Please design the shaft that the owner's crank screws onto. It turns the pinion that winds a gramophone motor.

All distances run outwards from the inner face of the inner bearing. The bearings are plain 9.5 mm bores in cast iron, from 0 to 7 and from 61 to 78 mm. A collar with a set screw, bored 9.5, sits from 78.2 to 85.2. Inside, the pinion, also bored 9.5, reaches from −0.2 to −15.5 and is held by a 2.5 mm spring pin at −3.1. A large wheel turns at −18.3. The crank has a 95 mm arm and a 3/8-20 thread that should engage from 95 to 107, with a 7.1 mm guide hole beyond it.

Normal winding takes up to 30 N on the handle; expect 100 N now and then. Light oil, indoors. Volume is 20,000 a year.

One diameter serves nearly the whole shaft: 9.46 mm, which runs in the 9.5 mm bores, takes pinion and collar, and is right for cutting the 3/8 inch thread. There is no shoulder, so it pushes in from outside, and pinion and collar locate it.

Beyond the thread a 7 mm pilot, reached by a short cone, runs 9.8 mm to a rounded end. It doesn't guide the crank on before the threads meet: the crank's own 12 mm of thread then keep the mouth of its guide hole at 119, and the pilot ends at 118. Its full width enters after 3.5 mm of thread, about three turns, and from there it holds the crank in line. The owner has to start the thread square by hand.

The thread's core, about 8 mm, is the weakest section. A 100 N pull is 9.5 N m, and 16 × 9,500 / (π × 8³) = 95 MPa in torsion. Plain C45 carries that with room for the bending from the handle, so I don't harden it. I turn it from bar, cross drill the 2.5 mm pin hole and grind the bearing length, which needs to be smooth in cast iron.

The inner end stops at −15.5, flush with the pinion and 2.8 mm short of the wheel.

The model, in CadQuery:

```python
"""Winding shaft, along z. The inner face of the inner bearing is at z = -20, and outwards is -z."""

import cadquery as cq

PLAY = 0.04
SHAFT_D, SHAFT_END, THREAD_Y, PILOT_Y, PILOT_D = 9.5, -4.5, (-127, -115), -138, 7
PIN_D = 2.5
PINION_PIN_Y = -16.9


def running(d):
    """The radius of a shaft that runs in a hole of d."""
    return (d - PLAY) / 2


shaft = (
    cq.Workplane("XZ")
    .moveTo(0, PILOT_Y)
    .lineTo(PILOT_D / 2 - 2.5, PILOT_Y)
    .tangentArcPoint((PILOT_D / 2, PILOT_Y + 2.5), relative=False)
    .lineTo(PILOT_D / 2, THREAD_Y[0] - 1.2)
    .lineTo(running(SHAFT_D), THREAD_Y[0])
    .lineTo(running(SHAFT_D), SHAFT_END - 0.5)
    .lineTo(running(SHAFT_D) - 0.5, SHAFT_END)
    .lineTo(0, SHAFT_END)
    .close()
    .revolve(360, (0, 0), (0, 1))
)

pin_hole = (
    cq.Workplane("YZ", origin=(0, 0, PINION_PIN_Y))
    .circle(PIN_D / 2)
    .extrude(SHAFT_D, both=True)
)

result = shaft.cut(pin_hole)
```
